The side arm of a diffusion pump must be water-cooled, bend included, so that oil vapour condenses in it. Heights run from the pump's inlet face towards the boiler, distances from the barrel's axis, and angles clockwise as seen from the inlet.

- The arm is a 25 mm tube at 313°. It leaves the 114.3 mm barrel at height 396, bends at radius 50, and runs parallel to the barrel, 124 out, to a flange whose back is at height 212.
- Water arrives in a tube of 6.2 bore that ends at height 423, 81 out, at 331°, pointing towards the inlet.
- It leaves through a port block with a 6.1 hole at height 260. The hole's axis points to 0° and passes 15.65 from the arm's axis, on its 270° side. The block starts 5 mm past the arm's axis.
- 1 L/min, up to 6 bar.
- The piece goes onto the arm while both arm ends are open.
- The bender needs a straight of 1.5 tube diameters between bends in different planes.
- Yearly need: 200.

A coil that follows a bend has to change plane all the way round, and the bender sets how. I use copper tube 6 x 0.9. It slips 6 mm into the 6.2 bore of the feed, and its own 4.2 bore passes 1 L/min at 1.2 m/s.

Round the bend the coil is made of twelve half turns, each tilted 6.4° from the last, with a 9 mm straight between them. The straights make these turns oval: they lie on the arm for half their round and stand off on the far side. That costs some contact, but the machine can repeat it.

On the arm's straight leg no plane changes, so 6.4 plain round turns follow at 11.2 mm pitch. A last oval turn at 16 mm pitch brings the tube to the port block, which it enters by 6 mm. The centreline radius of 15.65 leaves 0.15 mm to the arm for braze. Annealed copper lets the turns give as the coil is threaded past the bend.

CAD program (FreeCAD, mm):

```python
"""Arm coil. Its feed end is at the origin, and +X points towards the pump's inlet."""

from math import acos, atan2, ceil, cos, degrees, hypot, radians, sin, sqrt, tan, tau
import FreeCAD as App
import Part
from FreeCAD import Vector

BARREL_D = 114.3
BARREL_R = BARREL_D / 2
ARM_D = 25
ARM_ANGLE = 313
ARM_Z = 396
ARM_OUT = 124
ARM_R = 50
COIL_D = 8
THIN_D = 6
COIL_WALL = 0.9
COIL_BEND = 26
LAP = 6
EASE = 8
COIL_R, ARM_COIL_R = (BARREL_D + COIL_D) / 2 + 0.1, (ARM_D + THIN_D) / 2 + 0.15  # with the braze gap
WATER_ANGLE, MAIN_Z = 130, 48
BOSS_HOLE = 6.5
OUTLET_START = 5
LEAD_ANGLE, LEAD_START, LEAD_HIGH, TAIL = 38, 4, BARREL_R + BOSS_HOLE, 12
LEAD_CORNER = (COIL_R - LEAD_HIGH * cos(radians(LEAD_ANGLE))) / sin(radians(LEAD_ANGLE))
LEAD_ROUND = COIL_BEND * tan(radians(LEAD_ANGLE / 2))
LEAD_IN = (LEAD_CORNER - LEAD_ROUND - LEAD_START, 0, LEAD_ANGLE, COIL_BEND)
LEAD_ON = sqrt(LEAD_HIGH**2 + LEAD_CORNER**2 - COIL_R**2) - LEAD_ROUND
JOG_WRAP = 45
JOG_LIFT = 2
JOINT_GAP = 0.5
UPPER_RISE, LOWER_RISE = 4.4, 27  # along the barrel, over each joint
CLOSE_WRAP, OPEN_WRAP, MIDDLE_WRAP, MAIN_TURNS, MAIN_PITCH = 2070, 2357, 2696, 23, 17.5
FAN, HALF_TURNS, GRIP, STRAIGHT_WRAP, OUTLET_PITCH = 90 / 14, 12, 1.5 * THIN_D, 2297, 16
ARM_PITCH = 4 * ARM_R * tan(radians(FAN / 2))

X, Y, Z = Vector(1, 0, 0), Vector(0, 1, 0), Vector(0, 0, 1)


def move(x=0, y=0, z=0):
    return App.Placement(Vector(x, y, z), App.Rotation())


def spin(axis, angle):
    return App.Placement(Vector(0, 0, 0), App.Rotation(axis, angle))


def walk(at, feed, turn=0, angle=0, radius=0, pitch=0, share=1):
    """A tube's frame (x ahead, y into the bend) after a straight and that share of its bend."""
    return at * move(feed) * spin(X, turn) * move(0, radius, pitch * share * angle / 360) * spin(Z, share * angle) * move(0, -radius)


def tube_end(rows):
    return walk(tube_end(rows[:-1]), *rows[-1]) if rows else App.Placement()


def helix_points(start, row):
    """Points of a helix for a chain of tangent arcs, two to a step; its ends ease into the straights."""
    *_, angle, radius, pitch = row
    ease, steps = EASE / (radians(angle) * radius), ceil(angle / 120)
    shares = [0, *[ease + (1 - 2 * ease) * k / steps for k in range(steps + 1)], 1]
    frames = [walk(start, *row, share=s) for s in shares]
    ways = []
    for f, s in zip(frames, shares):
        slope = pitch / (tau * radius) if 0 < s < 1 else 0
        ways.append(f.Rotation.multVec(Vector(1, 0, slope)).normalize())
    for a, b, u, v in zip(frames, frames[1:], ways, ways[1:]):
        chord = b.Base - a.Base
        reach = chord.Length**2 / (chord.dot(u + v) + hypot(chord.dot(u + v), chord.Length * (u - v).Length))
        yield from (a.Base + (chord + (u - v) * reach) * 0.5, b.Base)


def dogleg(rise, shift=0):
    """Rows that lead one length of coil off the barrel into a coupling, and the next length back on, rise further along."""
    wrap = radians(JOG_WRAP)
    leg, half = COIL_R * tan(wrap / 2) + JOG_LIFT / sin(wrap), COIL_R * tan(wrap / 2) - JOG_LIFT / tan(wrap)
    slant = atan2(rise / 2, half)
    angle = acos(cos(wrap) * cos(slant))
    turn, back = degrees(atan2(tan(slant), sin(wrap))), degrees(atan2(sin(slant), tan(wrap)))
    corner, bend = COIL_BEND * tan(angle / 2), (degrees(angle), COIL_BEND)
    tail = hypot(half, rise / 2) - corner - JOINT_GAP / 2
    return [(leg - corner, -turn, *bend), (tail - shift,)], [(tail + shift, 2 * back, *bend), (leg - corner, -turn)]


AHEAD = spin(Y, 90)
MAIN_BOSS = spin(Z, WATER_ANGLE) * move(BARREL_R, 0, MAIN_Z) * AHEAD * spin(Z, -90)
COIL_START = move(LEAD_START, 0, BOSS_HOLE) * spin(X, -90)
(UPPER_OFF, MIDDLE_ON), (MIDDLE_OFF, LOWER_ON) = dogleg(UPPER_RISE), dogleg(LOWER_RISE, LAP / 2)
UPPER_COIL = [LEAD_IN, (LEAD_ON, 0, CLOSE_WRAP, COIL_R, -15.5), (0, 0, OPEN_WRAP, COIL_R, -MAIN_PITCH), *UPPER_OFF]
MIDDLE_COIL = [MIDDLE_ON[0], (*MIDDLE_ON[1], MIDDLE_WRAP, COIL_R, -MAIN_PITCH), *MIDDLE_OFF]
MIDDLE_START = MAIN_BOSS * COIL_START * tube_end(UPPER_COIL) * move(JOINT_GAP)
LOWER_START = MIDDLE_START * tube_end(MIDDLE_COIL) * move(JOINT_GAP)
ARM_FAN = [(0, 0, 90, ARM_COIL_R, -ARM_PITCH), (GRIP, HALF_TURNS * FAN - 90, 180, ARM_COIL_R, -ARM_PITCH),
           *[(GRIP, FAN * (-1)**k, 180, ARM_COIL_R, -ARM_PITCH) for k in range(HALF_TURNS - 1)]]
FAN_END = spin(Z, ARM_ANGLE) * move(ARM_OUT - ARM_COIL_R, 0, ARM_Z - ARM_R + (ARM_R - ARM_COIL_R) * tan(radians(FAN / 2))) * spin(Z, -90)
FAN_START = FAN_END * walk(tube_end(ARM_FAN), GRIP, -FAN).inverse()
LINK_X, LINK_Y, LINK_Z = FAN_START.Base
LINK_OUT = sqrt(LINK_X**2 + LINK_Y**2 - COIL_R**2)
LINK_ANGLE = degrees(atan2(LINK_Y, LINK_X) + atan2(LINK_OUT, COIL_R))
LOWER_WRAP = 360 * MAIN_TURNS + WATER_ANGLE - LINK_ANGLE - (LEAD_ANGLE + CLOSE_WRAP + OPEN_WRAP + MIDDLE_WRAP + 4 * JOG_WRAP)
LOWER_COIL = [LOWER_ON[0], (*LOWER_ON[1], LOWER_WRAP, COIL_R, -16), (LINK_OUT - COIL_BEND, 90, 90, COIL_BEND), (TAIL,)]
LINK_L = (LOWER_START * tube_end(LOWER_COIL)).Base.z + LAP - LINK_Z
ARM_COIL = [(LINK_L, *ARM_FAN[0][1:]), *ARM_FAN[1:], (GRIP, -FAN, STRAIGHT_WRAP, ARM_COIL_R, -ARM_PITCH),
            *[(GRIP, 0, 180, ARM_COIL_R, -OUTLET_PITCH)] * 2, (OUTLET_START + LAP,)]
d = THIN_D
wall = COIL_WALL
rows = ARM_COIL


def section(rings):
    return Part.makeFace([Part.Wire([ring]) for ring in rings], "Part::FaceMakerBullseye")


# the outer and inner circles travel along the tube and leave its skins behind
rings = [Part.makeCircle(r, Vector(0, 0, 0), X) for r in (d / 2, d / 2 - wall)]
skins = section(rings).Faces
for k, row in enumerate(rows):
    start = tube_end(rows[:k])
    point, heading = walk(start, row[0]).Base, start.Rotation.multVec(X)
    straight = point - start.Base
    skins += [ring.extrude(straight) for ring in rings]
    rings = [ring.translated(straight) for ring in rings]
    for end in helix_points(start, row) if len(row) == 5 else []:
        chord = end - point
        axis = heading.cross(chord)
        radius = chord.dot(chord) / (2 * axis.Length)
        centre = point + axis.cross(heading).normalize() * radius
        angle = degrees(2 * atan2(axis.Length, heading.dot(chord)))
        axis.normalize()
        skins += [ring.revolve(centre, axis, angle) for ring in rings]
        rings = [ring.rotated(centre, axis, angle) for ring in rings]
        point, heading = end, App.Rotation(axis, angle).multVec(heading)
skins += section(rings).Faces

tube = Part.Compound(skins)
tube.sewShape()

result = Part.Solid(tube.Shells[0])
Part.show(result)
```
